On top of a robot's forearm, the customer plugs in his gripper's cables and air. This part carries those connections. It lies on a plastic deck, 98 x 68 mm, with a 76 x 58 opening; M3 inserts are at x ±42, y ±27 from the centre.

It must hold:
- two 15-pole D-sub sockets, mounted from below, flange 39 x 12.4;
- a valve block, 18 x 46 mm and 70 g, directly underneath. Four push-in unions, M8 x 0.75 with 6 mm of thread, screw into its outlets, which are 12 mm apart in a row;
- two air unions, M10 x 0.75;
- a brake release button, M8 x 0.75;
- an M4 earth connection.

The valve is rated for 60 °C and the room may reach 40 °C, so it should lose heat through this part. Plugs are pulled by hand every day. 1,200 a year.

The panel must be flat, stiff, conductive and thin. Thin, because the valve hangs on its unions: of their 6 mm of thread, a 2 mm sheet leaves 4 mm in the outlets. Steel of that thickness does not give when a plug is pulled, spreads the valve's heat, and takes a pressed-in earth stud. So it is laser-cut DC01, painted white, with no tooling.

The outline is 96 x 66 mm, 1 mm inside the deck's edge all round. Everything that reaches below has to fit the 76 mm opening. The D-subs lie across the panel at x -27 and -9, which leaves 5.6 mm between their flanges. The valve's row is at x 28, so the block ends 1 mm inside the opening.

The button and the two larger unions share the line at x 10, with the button in the middle. Holes are 8.2 and 10.2 mm, 0.2 over the threads. The earth stud stands beside the sockets. It is pressed in before painting, and its thread and a 10 mm circle round it on the underside are masked: the earth terminal and its toothed washer need bare steel.

The model, in OpenSCAD:

```openscad
// User panel. x is measured from the forearm's elbow axis, so the deck's centre is at x = 130, y = 0. The underside, which lies on the deck, is at z = 0.

$fn = 96;
eps = 0.01;

SHEET = 2;
DECK_X = 130;
DECK = [98, 68];
DECK_CORNER = 8;
DECK_EARTH = [112, -24.5];
DECK_SCREWS = [for (a = [-1, 1], b = [-1, 1]) [DECK_X + a * 42, b * 27]];
VALVE_X = 158;
BUTTON_X = 140;
SMALL_FITTINGS = [for (k = [0:3]) [VALVE_X, 12 * k - 18]];
LARGE_FITTINGS = [for (side = [-1, 1]) [BUTTON_X, side * 16]];
DECK_DSUBS = [[103, 0], [121, 0]];
// 15-pin D-sub, IEC 60807 size DA
DSUB_PITCH = 33.3;
DSUB_SIDE_ANGLE = 80;
JACK_HOLE = 3.2;
// the standard cut-out for a socket behind its panel, which the plug's shell enters
DSUB_CUTOUT = [28.8, 11.4];
DSUB_CUTOUT_CORNER = 3.35;
CLEAR_M3 = 3.4;
STUD = 4;
SMALL_BUSH = 8;
LARGE_BUSH = 10;
BUSH_PLAY = 0.2;

DECK_JACKS = [for (p = DECK_DSUBS, side = [-1, 1]) p + [0, side * DSUB_PITCH / 2]];
SMALL_BUSHES = concat(SMALL_FITTINGS, [[BUTTON_X, 0]]);


// Round holes through the sheet.
module holes(d, places) {
    for (p = places)
        translate([p[0], p[1], -eps])
            cylinder(d = d, h = SHEET + 2 * eps);
}

// A rectangle centred on the origin.
module rounded(size, corner) {
    offset(r = corner)
        square(size - 2 * [corner, corner], center = true);
}

// Its wide side lies toward -y before it is turned, as the socket's does.
module dsub_cutout() {
    size = DSUB_CUTOUT - 2 * [DSUB_CUTOUT_CORNER, DSUB_CUTOUT_CORNER];
    wide = size[0] / 2;
    narrow = wide - size[1] / tan(DSUB_SIDE_ANGLE);
    y = size[1] / 2;
    offset(r = DSUB_CUTOUT_CORNER)
        polygon([[-wide, -y], [wide, -y], [narrow, y], [-narrow, y]]);
}

difference() {
    translate([DECK_X, 0, 0])
        linear_extrude(height = SHEET)
            rounded(DECK - [2, 2], DECK_CORNER - 1);

    holes(CLEAR_M3, DECK_SCREWS);
    holes(SMALL_BUSH + BUSH_PLAY, SMALL_BUSHES);
    holes(LARGE_BUSH + BUSH_PLAY, LARGE_FITTINGS);
    holes(JACK_HOLE, DECK_JACKS);
    holes(STUD, [DECK_EARTH]);

    for (p = DECK_DSUBS)
        translate([p[0], p[1], -eps])
            rotate([0, 0, 90])
                linear_extrude(height = SHEET + 2 * eps)
                    dsub_cutout();
}
```
